- Guides an aluminium piston in a greased aluminium bore of 35 mm, and keeps metal off metal.
- The piston is 34 mm across; its groove is 31.8 mm in diameter and 10.2 wide.
- The bore has an 8 mm groove at the left and one at the right; above and below it is plain, but for a 5 mm grease hole underneath that the band passes.
- Side load up to 170 N, up or down, while sliding at 250 mm/s.
- The rod's front bush, 85 mm away at full reach, has 0.06 mm of play over 20 mm of length. The band should touch the bore before the rod tilts that far.
- It must go on over the finished piston, from one end.
- One per cylinder, 300 a year.

Sliding on greased aluminium at low pressure suits acetal: 170 / (34.8 × 10) is 0.5 MPa. The band is turned from tube and then slit.

An outside of 34.8 mm leaves 0.1 mm each way in the bore. The rod could tilt by 0.06 / 20 in its bush, which would move the piston 0.25 mm at 85 mm. The band touches well before that, so the rod does not jam across the two ends of its bush.

The wall is 1.5 mm, which fills the groove's depth and stands 0.4 mm proud of the piston. Springing the band over the 34 mm piston strains it by about 0.75 × (1/16.65 − 1/17.75) = 0.3%, so it closes again. The 2 mm slit is turned to one side, where the bore is grooved and carries nothing. Edges are chamfered by 0.3 mm.

CAD program (build123d, mm):

```python
"""Wear band."""

import math
from build123d import *

EDGE = 0.3
BORE = 35  # drawn to H10
BAND_T = 1.5
BAND_L = 10
BAND_GAP = 2
BAND_PLAY = 0.2
BAND_D = BORE - BAND_PLAY
BAND_GROOVE_D = BAND_D - 2 * BAND_T


def chamfered(contour):
    """A contour's corners as (x, diameter), with its chamfers drawn out."""
    out = []
    for k, (x, d, *size) in enumerate(contour):
        if not size:
            out.append((x, d))
            continue
        for other in (contour[k - 1], contour[(k + 1) % len(contour)]):
            dx, dr = other[0] - x, (other[1] - d) / 2
            step = size[0] / math.hypot(dx, dr)
            out.append((x + dx * step, d + 2 * dr * step))
    return out


def half_section(outside, inside=None):
    """The face that is revolved about X; both contours run toward +X."""
    inside = inside or [(outside[0][0], 0), (outside[-1][0], 0)]
    corners = [(x, d / 2) for x, d in chamfered(outside + inside[::-1])]
    return Face(Wire.make_polygon(corners[::-1]))


BAND_OUTSIDE = [(0, BAND_D, EDGE), (BAND_L, BAND_D, EDGE)]
BAND_INSIDE = [(0, BAND_GROOVE_D, EDGE), (BAND_L, BAND_GROOVE_D, EDGE)]

with BuildPart() as band:
    revolve(half_section(BAND_OUTSIDE, BAND_INSIDE), Axis.X)
    Box(3 * BAND_L, BAND_GAP, BAND_D, align=(Align.CENTER, Align.CENTER, Align.MIN), mode=Mode.SUBTRACT)

result = band.part
```
